- Carries a robot's swinging hand and the gears that bend and turn it.
- Datum: roll axis at the forearm joint; x forward, y left, z up; mm.
- Joint: section 130 high, y = -106 to 50. M8 bolts at (y, z) = (28, ±34) and (-11, ±51), M6 at (-96, 0). Fixed 6 mm dowels at (-94, 46) and (10, -48). M5 screws at (-94, -46) and (10, 48). The hand's two air hoses pass at (0, 0).
- Two pinion shafts along x at y = -81, z = ±22. Gears 40 across fill the first 19. Each shaft has a bearing pair 35 across and 22 wide, ending at x = 252.
- Motor gears 22 across at (y, z) = (-53, ±28) drive the shafts and, with their screws, reach x = 25. Tubes 35 across hold the bearing pairs in place; their keeper, 5 thick and 106 high, ends at x = 32 and has M6 screws at (-75, ±46) and (-70, 0).
- Bend axis: along y at x = 310. Its bearing, 95 across, lies from y = -66 to -51 and has eight M4 threads on 84. A 72 mm seal lies beside it, toward the hand. A ring gear 103 across lies on its other side.
- Cover: face at y = -102, spigot 104, eight M4 on 115. It carries the nose's grease inlet.
- Shaft cover: a 2 mm sheet on a seat at y = -50.5 shuts the window toward the hand. Six M4 at x = 86, 143 and 200, z = ±46.
- Hose mounts: four M5 threads in the side away from the hand, at x = 32 and 160, z = ±45, on flats at y = -101.
- The hand swings ±140° and needs y > -46 free from x = 75 on.
- Peak torque at the bend axis: 100 N m. Grease inside, grit outside; grease is renewed from outside.
- 1,500 a year.

The space kept free for the hand leaves only one side to build on. The housing is therefore a full section at the joint that narrows to a side arm 60 mm thick, with a round nose about the bend axis.

It is sand cast in A356, which is light at the end of a long arm. Two cores form the gear rooms, one behind the joint and one in the nose.

Gear mesh depends on where the pinion bearings sit. Both shaft ways are bored from the joint face, and the 35 mm seats at their far end are finish-bored. The bend bearing goes in from the cover side against a 5 mm lip, and countersunk screws hold it from the hand's side.

One dowel has a round hole and the other a slot that points at it, so their spacing can't force the joint. Two M6 ports let grease into and out of the room at the joint, and a third lets it out of the nose.

The model, in FreeCAD:

```python
"""Wrist housing. The joint face lies at x = 430 here, so x is 430 more than in the brief; y and z are the same."""

import math
import FreeCAD as App
import Part
from FreeCAD import Vector

FORE = 740
STOCK, DRAFT, LEAD = 3, 1.2, 0.5  # machining stock, draft, lead-in chamfer
SLOT_ROOM = 1  # a dowel's room toward each end of its slot
PITCH = {3: 0.5, 4: 0.7, 5: 0.8, 6: 1, 8: 1.25, 10: 1.5, 12: 1.75, 16: 2}
CLEAR = {3: 3.4, 4: 4.5, 5: 5.5, 6: 6.6, 8: 9, 10: 11, 12: 13.5, 16: 18}
WRIST_X = 430
SIDE_IN, SIDE_OUT, SIDE_MID, FAR_SIDE, FOREARM_H, WRIST_R = -46, -106, -72, 50, 65, 63
SHAFT_Y, SHAFT_Z, PINION_SEAT = -81, 22, 682  # pinion shafts in the side arm, and the shoulder of their bearings
LID_FACE = -102
HUB_FACE = -51
WRIST_MESH = (1, 20, 38)  # module, pinion, wheel
PAIR_D = 35
PAIR_W = 22


def facing(at, x_dir, z_dir):
    """The placement of a plane at a point, with these directions for its x and its normal."""
    return App.Placement(at, App.Rotation(x_dir, z_dir.cross(x_dir), z_dir, "ZXY"))


def near(y, x=0, z=0):
    """A face that looks toward -y; its points are (x, z)."""
    return facing(Vector(x, y, z), Vector(1, 0, 0), Vector(0, -1, 0))


def far(y, x=0, z=0):
    """A face that looks toward +y; its points are (x, -z)."""
    return facing(Vector(x, y, z), Vector(1, 0, 0), Vector(0, 1, 0))


def front(x, y=0, z=0):
    """A face that looks toward +x; its points are (y, z)."""
    return facing(Vector(x, y, z), Vector(0, 1, 0), Vector(1, 0, 0))


def rear(x, y=0, z=0):
    """A face that looks toward -x; its points are (y, -z)."""
    return facing(Vector(x, y, z), Vector(0, 1, 0), Vector(-1, 0, 0))


def up(z, x=0, y=0):
    return facing(Vector(x, y, z), Vector(1, 0, 0), Vector(0, 0, 1))


def down(z, x=0, y=0):
    return facing(Vector(x, y, z), Vector(1, 0, 0), Vector(0, 0, -1))


def flipped(points):
    """The same points as seen from the opposite face."""
    return [(u, -v) for u, v in points]


def polar(r, angle):
    return r * math.cos(math.radians(angle)), r * math.sin(math.radians(angle))


def bolt_circle(d, count, start=0):
    return [polar(d / 2, start + 360 * k / count) for k in range(count)]


def grid(us, vs):
    return [(u, v) for u in us for v in vs]


def oblong(u0, u1, v0, v1, r):
    return [(u0, v0, r), (u1, v0, r), (u1, v1, r), (u0, v1, r)]


def centres(module, pinion, wheel):
    return module * (pinion + wheel) / 2


def outline(corners):
    """A face through corners (u, v) or (u, v, radius)."""
    if sum(a[0] * b[1] - a[1] * b[0] for a, b in zip(corners, corners[1:] + corners[:1])) < 0:
        corners = corners[::-1]
    points, turns = [Vector(c[0], c[1], 0) for c in corners], []
    for k, (p, corner) in enumerate(zip(points, corners)):
        r = corner[2] if len(corner) > 2 else 0
        if not r:
            turns.append((p,))
            continue
        a = (points[k - 1] - p).normalize()
        b = (points[(k + 1) % len(points)] - p).normalize()
        half = a.getAngle(b) / 2
        middle = p + (a + b).normalize() * (r / math.sin(half) - r)
        turns.append((p + a * (r / math.tan(half)), middle, p + b * (r / math.tan(half))))
    edges = []
    for turn, following in zip(turns, turns[1:] + turns[:1]):
        if len(turn) > 1:
            edges.append(Part.Arc(*turn).toShape())
        if (following[0] - turn[-1]).Length > 1e-6:
            edges.append(Part.LineSegment(turn[-1], following[0]).toShape())
    return Part.Face(Part.Wire(edges))


def half_section(points):
    """A face in the XZ plane through (radius, height) or (radius, height, corner radius)."""
    face = outline(points)
    face.rotate(Vector(0, 0, 0), Vector(1, 0, 0), 90)
    return face


def prism(plane, shape, height):
    return outline(shape).extrude(Vector(0, 0, height)).transformed(plane.toMatrix())


def slab(plane, u0, u1, v0, v1, r, height, edge, draft=DRAFT):
    """A drafted prism that rises from a parting plane, its corners and its top edge rounded."""
    section = half_section([(0, 0), (r, 0), (r - height * math.tan(math.radians(draft)), height, edge), (0, height)])
    core = (u1 - u0 - 2 * r, v1 - v0 - 2 * r)
    pieces = [Part.makeBox(core[0], core[1], height, Vector(u0 + r, v0 + r, 0))]
    corners = [(u1 - r, v1 - r), (u0 + r, v1 - r), (u0 + r, v0 + r), (u1 - r, v0 + r)]
    for k, (u, v) in enumerate(corners):
        place = App.Placement(Vector(u, v, 0), App.Rotation(Vector(0, 0, 1), 90 * k)).toMatrix()
        pieces.append(section.revolve(Vector(0, 0, 0), Vector(0, 0, 1), 90).transformed(place))
        pieces.append(section.extrude(Vector(0, -core[1 - k % 2], 0)).transformed(place))
    return pieces[0].multiFuse(pieces[1:]).removeSplitter().transformed(plane.toMatrix())


def spun(plane, points):
    """A body of revolution about the plane's normal, through (radius, height) or (radius, height, corner radius)."""
    return half_section(points).revolve(Vector(0, 0, 0), Vector(0, 0, 1), 360).transformed(plane.toMatrix())


def spline(points, start, end):
    """A smooth cubic through points at parameters 0, 1, 2..., with these derivatives at its ends."""
    last = len(points) - 1
    slopes = [start, *((b - a) * 0.5 for a, b in zip(points, points[2:])), end]
    for _ in range(40):
        for k in range(1, last):
            slopes[k] = ((points[k + 1] - points[k - 1]) * 3 - slopes[k - 1] - slopes[k + 1]) * 0.25
    poles = [points[0], points[0] + start * (1 / 3)]
    for k in range(1, last):
        poles.append(points[k] * 2 + slopes[k] * (2 / 3) - points[k + 1] + slopes[k + 1] * (1 / 3))
    poles += [points[-1] - end * (1 / 3), points[-1]]
    curve = Part.BSplineCurve()
    curve.buildFromPolesMultsKnots(poles, [4] + [1] * (last - 1) + [4], [float(k) for k in range(last + 1)], False, 3)
    return curve.toShape()


def cross_section(x, half, y_far, y_near, n, mid, slope):
    """The outline across X at x: half the height to each side of z = 0, widest at y = mid. n: 2 an ellipse, 3 full, 6 nearly square. Both halves lean in from mid by slope, the draft."""
    edges = []
    for high in (y_near - mid, y_far - mid):
        lean = min(slope * abs(high), 0.6 * half)
        turns = [k * math.pi / 400 for k in range(401)]
        rise = [abs(math.sin(t)) ** (2 / n) if 0 < k < 400 else 0 for k, t in enumerate(turns)]
        fine = [Vector(x, mid + high * r, (half - lean * r) * math.copysign(abs(math.cos(t)) ** (2 / n), math.cos(t))) for t, r in zip(turns, rise)]
        run = [0]
        for a, b in zip(fine, fine[1:]):
            run.append(run[-1] + (b - a).Length)
        points = [fine[0]]
        for k in range(1, 12):
            s = run[-1] * k / 12
            i = max(j for j, length in enumerate(run) if length <= s)
            points.append(fine[i] + (fine[i + 1] - fine[i]) * ((s - run[i]) / (run[i + 1] - run[i])))
        points.append(fine[-1])
        start, end = [Vector(0, way * high, -lean).normalize() * (run[-1] / 12) for way in (1, -1)]
        edges.append(spline(points, start, end))
    return Part.Wire(edges)


def even(rows):
    """Rows at even steps, on curves that pass through the given ones and never overshoot them: a loft through uneven sections bulges."""
    steps = [math.hypot(b[0] - a[0], max(abs(v - u) for u, v in zip(a[1:4], b[1:4]))) for a, b in zip(rows, rows[1:])]
    rates = [[(v - u) / h for u, v in zip(a, b)] for a, b, h in zip(rows, rows[1:], steps)]
    slopes = [rates[0], *([2 * p * q / (p + q) if p * q > 0 else 0 for p, q in zip(a, b)] for a, b in zip(rates, rates[1:])), rates[-1]]
    out, count = [], min(max(round(sum(steps) / 15), 20), 40)
    for i in range(count):
        s, k = i * sum(steps) / (count - 1), 0
        while k < len(steps) - 1 and s > steps[k]:
            s, k = s - steps[k], k + 1
        t, h = s / steps[k], steps[k]
        out.append([(1 + 2 * t) * (1 - t) ** 2 * a + t * (1 - t) ** 2 * h * p + t * t * (3 - 2 * t) * b + t * t * (t - 1) * h * q for a, b, p, q in zip(rows[k], rows[k + 1], slopes[k], slopes[k + 1])])
    return out


def lofted(rows, draft=1.5):
    """A smooth link along X through rows (x, half height, far side, near side, fullness, widest line)."""
    rows, sections = even(rows), []
    for k, row in enumerate(rows):
        a, b = rows[max(k - 1, 0)], rows[min(k + 1, len(rows) - 1)]
        steep = min(math.hypot(1, abs(b[1] - a[1]) / (b[0] - a[0])), 4)
        sections.append(cross_section(*row, math.tan(math.radians(draft)) * steep))
    return Part.makeLoft(sections, True, False, False, 8)


CENTRE = ((0, 0),)
HEADROOM, POINT = 18, math.tan(math.radians(20))  # cleared above each face; cone of a 140 degree drill


def cutters(points, at):
    """What a round feature takes away at each of its places, from half its section."""
    return [spun(up(0, *p), points) for p in at]


def bore(d, depth, at=CENTRE, top=0, fit=False, led=False):
    """fit: H7, chamfered at top unless it is led by a slightly wider bore"""
    r = d / 2
    mouth = [(r + LEAD, HEADROOM), (r + LEAD, -top), (r, -top - LEAD)] if fit and not led else [(r, HEADROOM)]
    return cutters([(0, HEADROOM), *mouth, (r, -depth), (0, -depth)], at)


def pocket(shape, depth, at=(0, 0), angle=0):
    place = App.Placement(Vector(at[0], at[1], -depth), App.Rotation(Vector(0, 0, 1), angle))
    return [prism(place, shape, depth + HEADROOM)]


def drill(d, depth, at=CENTRE, sink=0):
    r = d / 2
    wall = [(sink / 2, STOCK), (sink / 2, 0), (r, r - sink / 2)] if sink else [(r, STOCK)]
    return cutters([(0, STOCK), *wall, (r, -depth), (0, -depth - POINT * r)], at)


def finished(d, depth, pilot_d, pilot_depth, at, top):
    """A hole that is drilled first, then tapped or reamed."""
    r, pilot = d / 2, pilot_d / 2
    return cutters([(0, STOCK - top), (r, STOCK - top), (r, -top - depth), (pilot, -top - depth), (pilot, -top - pilot_depth), (0, -top - pilot_depth - POINT * pilot)], at)


def tap(d, depth, at=CENTRE, top=0):
    return finished(d, depth, round(d - PITCH[d] + 0.01, 1), depth + 2 * PITCH[d], at, top)


def ream(d, depth, at=CENTRE, top=0):
    return finished(d, depth, d - 0.2, depth + 1, at, top)


def zero_mark(inner, outer, angle, depth, about=(0, 0)):
    """A radial groove; with an axis at zero, those of its two links stand in line and the encoder is set by them"""
    return pocket(oblong(inner, outer, -1.5, 1.5, 1.5), depth, about, angle)


def hole_and_slot(d, depth, dowels):
    """The seats of two dowels that are fast in the mating piece. The slot points at the hole: it sets the angle and leaves their distance free"""
    hole, slot = dowels
    aim, half = math.degrees(math.atan2(hole[1] - slot[1], hole[0] - slot[0])), d / 2 + SLOT_ROOM
    return [ream(d, depth, [hole]), pocket(oblong(-half, half, -d / 2, d / 2, d / 2), depth, slot, aim)]


def machine(body, sides):
    """Cuts the features from the body."""
    for plane, features in sides.values():
        for tools in features:
            body = body.cut([tool.transformed(plane.toMatrix()) for tool in tools])
    return body


JOINT_SECTION = (FOREARM_H, FAR_SIDE, SIDE_OUT, 4, SIDE_MID)
WRIST_ROWS = [(WRIST_X - STOCK, *JOINT_SECTION), (450, *JOINT_SECTION), (520, 63, 34, SIDE_OUT, 4, SIDE_MID), (610, 60, -18, SIDE_OUT, 3.6, SIDE_MID), (680, 56, -38, SIDE_OUT, 3.4, SIDE_MID), (FORE - 8, 55, -40, SIDE_OUT + 2, 3.4, SIDE_MID)]


def wrist_skin():
    scoop = [(466, 70), (474, SIDE_IN, 26), (FORE + 80, SIDE_IN), (FORE + 80, 70)]
    # the head's seam lies inside the link
    head = spun(facing(Vector(FORE, 0, 0), Vector(-1, 0, 0), Vector(0, -1, 0)),
                [(0, -SIDE_IN - 2), (WRIST_R - 1, -SIDE_IN - 2, 6), (WRIST_R, -SIDE_MID), (WRIST_R - 1, STOCK - LID_FACE), (0, STOCK - LID_FACE)])
    return lofted(WRIST_ROWS).fuse(head).cut(prism(up(-100), scoop, 200))


MOTOR_Z = 28
SHAFTS = [(SHAFT_Y, SHAFT_Z), (SHAFT_Y, -SHAFT_Z)]
WRIST_MOTORS = grid([SHAFT_Y + math.sqrt(centres(*WRIST_MESH) ** 2 - (MOTOR_Z - SHAFT_Z) ** 2)], (MOTOR_Z, -MOTOR_Z))
WRIST_BOLTS, LONG_BOLT, DOWELS, PLATE_SCREWS = [(28, 34), (-11, 51), (-11, -51), (28, -34)], [(-96, 0)], [(-94, 46), (10, -48)], [(-94, -46), (10, 48)]
HOSE_WAY = 16
KEEPER_SEAT = 32
PAIR_START = PINION_SEAT - PAIR_W - WRIST_X
TUBE_SCREWS = [(-75, -46), (-70, 0), (-75, 46)]
BOLT_SEAT, TRAY_SEAT, BEND_W = 456, SIDE_IN - 4.5, 15
TRAY_SCREWS, WRIST_LID_SCREWS = grid((516, 573, 630), (-46, 46)), bolt_circle(115, 8)
BEND_OUTER_SCREWS = bolt_circle(84, 8, 22.5)
HOSE_MOUNTS, MOUNT_SINK = grid((-278, -150), (-45, 45)), 1
SPUR_INLET, SPUR_OUTLET, HYPOID_OUTLET = down(2 - FOREARM_H, WRIST_X + 13, SIDE_MID), up(FOREARM_H - 2, WRIST_X + 13, SIDE_MID), front(FORE + WRIST_R - 2, SHAFT_Y)
GREASE_PORT = [bore(13, 0), tap(6, 13)]
WRIST_SIDES = {
    "gear side": (near(LID_FACE, FORE), [pocket(oblong(-68, 76, -76, 76, 11), 0), bore(104, HUB_FACE - BEND_W - LID_FACE, fit=True), bore(95, HUB_FACE - LID_FACE, top=HUB_FACE - BEND_W - LID_FACE, fit=True),
                                         bore(72, SIDE_IN + 1 - LID_FACE, top=HUB_FACE - LID_FACE, fit=True), tap(4, 11, WRIST_LID_SCREWS),
                                         bore(12, MOUNT_SINK, HOSE_MOUNTS), tap(5, 7.5, HOSE_MOUNTS, MOUNT_SINK)]),
    "inner side": (far(SIDE_IN), [pocket(oblong(502, 648, -70, 70, 8), SIDE_IN - TRAY_SEAT), tap(4, 9, TRAY_SCREWS, SIDE_IN - TRAY_SEAT), zero_mark(38, 56, -90, 1.5, (FORE, 0))]),
    "motor face": (rear(WRIST_X), [pocket(oblong(-125, 70, -85, 85, 33), 0), bore(42, KEEPER_SEAT + 0.5, SHAFTS), bore(26, 26, WRIST_MOTORS), pocket(oblong(-86, -59, -55, 55, 11), KEEPER_SEAT + 0.5),
                                   bore(PAIR_D + 0.5, PAIR_START + 1, SHAFTS, KEEPER_SEAT + 0.5, True),  # it guides the long drills
                                   bore(30, PAIR_START + 45, SHAFTS), bore(PAIR_D, PAIR_START + PAIR_W, SHAFTS, PAIR_START + 1, True, led=True), bore(HOSE_WAY - 3, 48),
                                   tap(6, 13, TUBE_SCREWS, KEEPER_SEAT + 0.5), tap(6, 13, LONG_BOLT), drill(CLEAR[8], 45, WRIST_BOLTS), *hole_and_slot(6, 9, flipped(DOWELS)), tap(5, 12, flipped(PLATE_SCREWS))]),
    "bolt seats": (front(600), [bore(15, 600 - BOLT_SEAT, WRIST_BOLTS)]),
    "spur inlet": (SPUR_INLET, GREASE_PORT), "spur outlet": (SPUR_OUTLET, GREASE_PORT), "hypoid outlet": (HYPOID_OUTLET, GREASE_PORT),
}
BEND_SCREW_SIDE = (far(SIDE_IN, FORE), [drill(CLEAR[4], 6, BEND_OUTER_SCREWS, sink=9)])


def wrist_rooms():
    return [slab(near(SIDE_IN), 514, 638, -41, 41, 8, 53.5, 7), prism(front(WRIST_X - 10), oblong(-82, -38, -38, 38, 10), 30)]


skin = wrist_skin()
rooms = wrist_rooms()
sides = {**WRIST_SIDES, "bearing screws": BEND_SCREW_SIDE}

result = machine(skin.cut(rooms), sides).removeSplitter()
Part.show(result)
```
